A classroom robot's wheel needs a body that joins its rubber tyre to the drive shaft and can be pulled off and pushed on by hand. Measured from the wheel's middle plane, outward positive, the robot's wall lies at -17 mm, and the shaft, 5.4 mm thick with two flats 3.7 mm apart at -16.8 mm, narrows by 0.6° a side to its end at -10 mm; the tyre is 66 mm outside and 26 mm wide, its beads are 47.6 mm inside when free and end at ±11.6 mm, and a foam ring 19 mm wide fills it. The wheel carries 4.5 N and up to 0.19 N m, and 6,000 are needed each year.

Hand fitting rules out a screw, so the hub has a socket for the shaft's flats, 5.37 x 3.64 mm at its mouth, tapered like the shaft and 6.2 mm deep, a light press. Its floor stops on the shaft's end, which leaves the hub 0.8 mm from the wall. At 0.19 N m the flats press with about 13 MPa at their edges, which ABS bears.

The tyre sits on a bed 49.2 mm across, which stretches its beads by 3%. Lips 52 mm across hold it at both sides.

The rim is injection moulded. Solid spokes would sink at the face, so the five spokes are hollow from behind, with walls of 1.3 to 1.5 mm. They keep their depth, and with it their stiffness. Five thin ribs tie the hub to them. The bed between the lips can't be drawn along the axle, so two slides form it.

The part in CadQuery (millimetres):

```python
"""Rim."""

import math
import cadquery as cq

TRACK = 139
WALL_IN = 51
SHAFT_D, SHAFT_FLATS = 5.4, 3.7  # the standard TT wheel shaft
SHAFT_OUT = 8.5
DRAFT = 0.6
RIM_HALF = 13.2
LIP_R, LIP_T = 26, 1.4
BED_R, BED_HALF = 24.6, 11.6
BARREL_R = 23.1
SPOKES = 5
SPOKE_FACE, SPOKE_BACK, SPOKE_KNEE = 12.9, 6, 19
SPOKE_WALL, STAR_WALL = 1.3, 1.5  # the spokes are hollow behind
SPOKE_FILLET = 0.5  # in their inside corners; a larger one would sink the face
WINDOW_APEX, WINDOW_R, WINDOW_DRAFT = 7.8, 8, 4
DISH_R, DISH_FLOOR = 9.3, 9.2
CAP_R, CAP_TOP = 4.6, 10.2
DIMPLE_R = 14
HUB_R, HUB_END = 4.2, -16.2
HUB_ROUND_GRIP, HUB_FLAT_GRIP = 0.03, 0.06  # a push fit for the hand
HUB_CORE = 2.7
HUB_DEPTH = WALL_IN + SHAFT_OUT - TRACK / 2 - HUB_END


def spread(length):
    """What the draft adds over a length."""
    return length * math.tan(math.radians(DRAFT))


def flatted(diameter, flats, depth):
    """A drafted pin on the hub's end, with two flats, which face x."""
    end = cq.Workplane("XY", origin=(0, 0, HUB_END))
    sides = end.rect(flats, 2 * diameter).extrude(depth, taper=DRAFT)
    return end.circle(diameter / 2).extrude(depth, taper=DRAFT).intersect(sides)


def inside_corners(room):
    """The edges of a hollow at which two walls meet at over 30 degrees, without those of its mouth at the spokes' back."""
    body = room.val()

    def is_corner(edge):
        if edge.BoundingBox().zmax < SPOKE_BACK + 0.01:
            return False
        middle = edge.positionAt(0.5)
        normals = [face.normalAt(middle) for face in edge.ancestors(body, "Face")]
        return math.degrees(normals[0].getAngle(normals[-1])) > 30

    return room.edges().filter(is_corner)


def core_pin(diameter, depth):
    """The room of a drafted pin that stands on the hub's end and has the diameter at its tip."""
    return cq.Workplane(obj=cq.Solid.makeCone(diameter / 2 + spread(depth), diameter / 2, depth, cq.Vector(0, 0, HUB_END)))


def spoke_windows(grown):
    """The five gaps between the spokes, which open toward the outside."""
    size = 2 * DIMPLE_R
    outline = cq.Sketch().rect(size + 2 * grown, size + 2 * grown).vertices().fillet(WINDOW_R + grown)
    window = (
        cq.Workplane(cq.Plane((0, 0, RIM_HALF), (1, 0, 0), (0, 0, -1)))
        .placeSketch(outline)
        .extrude(RIM_HALF - SPOKE_BACK + 1, taper=WINDOW_DRAFT)
        .rotate((0, 0, 0), (0, 0, 1), 45)
        .translate((WINDOW_APEX + size / math.sqrt(2), 0, 0))
    )
    return [window.rotate((0, 0, 0), (0, 0, 1), (k + 0.5) * 360 / SPOKES) for k in range(SPOKES)]


def hub_with_ribs(top):
    """The hub and its five ribs, up to a level."""
    rib = (
        cq.Workplane("XY", origin=(0, 0, -SPOKE_BACK))
        .rect(HUB_R + 0.5, 1.1 + 2 * spread(-SPOKE_BACK), centered=(False, True))
        .workplane(offset=2 * SPOKE_BACK)
        .rect(DISH_R + 1.3, 1.1 + 2 * spread(SPOKE_BACK), centered=(False, True))
        .workplane(offset=SPOKE_FACE - SPOKE_BACK)
        .rect(DISH_R + 1.3, 1.1 + 2 * spread(SPOKE_FACE), centered=(False, True))
        .loft(ruled=True)
    )
    length = SPOKE_FACE - HUB_END
    hub = cq.Workplane(obj=cq.Solid.makeCone(HUB_R, HUB_R + spread(length), length, cq.Vector(0, 0, HUB_END)))
    for k in range(SPOKES):
        hub = hub.union(rib.rotate((0, 0, 0), (0, 0, 1), (k + 0.5) * 360 / SPOKES))
    return hub.cut(cq.Workplane("XY", origin=(0, 0, top)).circle(LIP_R).extrude(RIM_HALF))


def spoke_hollow():
    """Cores the spokes and the dish out from behind."""
    under_dish, under_face = DISH_FLOOR - STAR_WALL, SPOKE_FACE - STAR_WALL
    section = (
        cq.Sketch()
        .polygon([
            (0, SPOKE_BACK), (SPOKE_KNEE + 2.2, SPOKE_BACK), (SPOKE_KNEE + 2, SPOKE_BACK + 3), (SPOKE_KNEE - 0.6, under_face),
            (DISH_R + 0.7, under_face), (CAP_R + 2.8, under_dish), (0, under_dish), (0, SPOKE_BACK),
        ])
        .vertices(cq.selectors.BoxSelector((CAP_R, SPOKE_BACK + 1, -1), (LIP_R, RIM_HALF, 1)))
        .fillet(2 * SPOKE_FILLET)
    )
    hollow = cq.Workplane("XZ").placeSketch(section).revolve(360, (0, 0, 0), (0, 1, 0))
    for window in spoke_windows(SPOKE_WALL):
        hollow = hollow.cut(window)
    hollow = inside_corners(hollow).fillet(SPOKE_FILLET)
    return hollow.cut(hub_with_ribs(under_face + 1))


spoke_end, core_l = BARREL_R + 0.9, DISH_FLOOR - STAR_WALL - HUB_END

# the star, with its dish and centre cap
rim = (
    cq.Workplane("XZ")
    .polyline([
        (DISH_R, SPOKE_FACE), (SPOKE_KNEE, SPOKE_FACE), (spoke_end, SPOKE_BACK + 2.4), (spoke_end, SPOKE_BACK), (0, SPOKE_BACK),
        (0, CAP_TOP), (CAP_R - 0.4, CAP_TOP), (CAP_R, DISH_FLOOR), (CAP_R + 1, DISH_FLOOR),
    ])
    .radiusArc((DISH_R, SPOKE_FACE), -5)
    .close()
    .revolve(360, (0, 0, 0), (0, 1, 0))
)
for window in spoke_windows(0):
    rim = rim.cut(window)
rim = rim.cut(spoke_hollow()).union(hub_with_ribs(SPOKE_BACK))

# the barrel, with a lip at each end
lip = RIM_HALF - LIP_T
barrel = (
    cq.Workplane("XZ")
    .polyline([
        (LIP_R, -RIM_HALF), (LIP_R, -lip), (BED_R, -BED_HALF), (BED_R, BED_HALF), (LIP_R, lip), (LIP_R, RIM_HALF), (BED_R + 0.3, RIM_HALF),
        (BED_R, lip + 0.7), (BARREL_R + 0.3, lip + 0.5), (BARREL_R, SPOKE_BACK), (BARREL_R + spread(SPOKE_BACK + RIM_HALF), -RIM_HALF),
    ])
    .close()
    .revolve(360, (0, 0, 0), (0, 1, 0))
)
rim = rim.union(barrel)

dimple = cq.Solid.makeCone(0.5, 0.8, 0.4)
dimples = (
    cq.Workplane("XY", origin=(0, 0, SPOKE_FACE - 0.4))
    .polarArray(DIMPLE_R, 0, 360, SPOKES)
    .eachpoint(lambda loc: dimple.moved(loc))
)
rim = rim.cut(dimples)

# The socket grips the shaft's flats, its rounds centre it, and its floor stops on the shaft's end
rim = rim.cut(flatted(SHAFT_D - HUB_ROUND_GRIP, SHAFT_FLATS - HUB_FLAT_GRIP, HUB_DEPTH))
rim = rim.newObject(rim.faces("<Z").val().innerWires()).edges().chamfer(0.4)
rim = rim.cut(core_pin(HUB_CORE, core_l))

result = rim
```
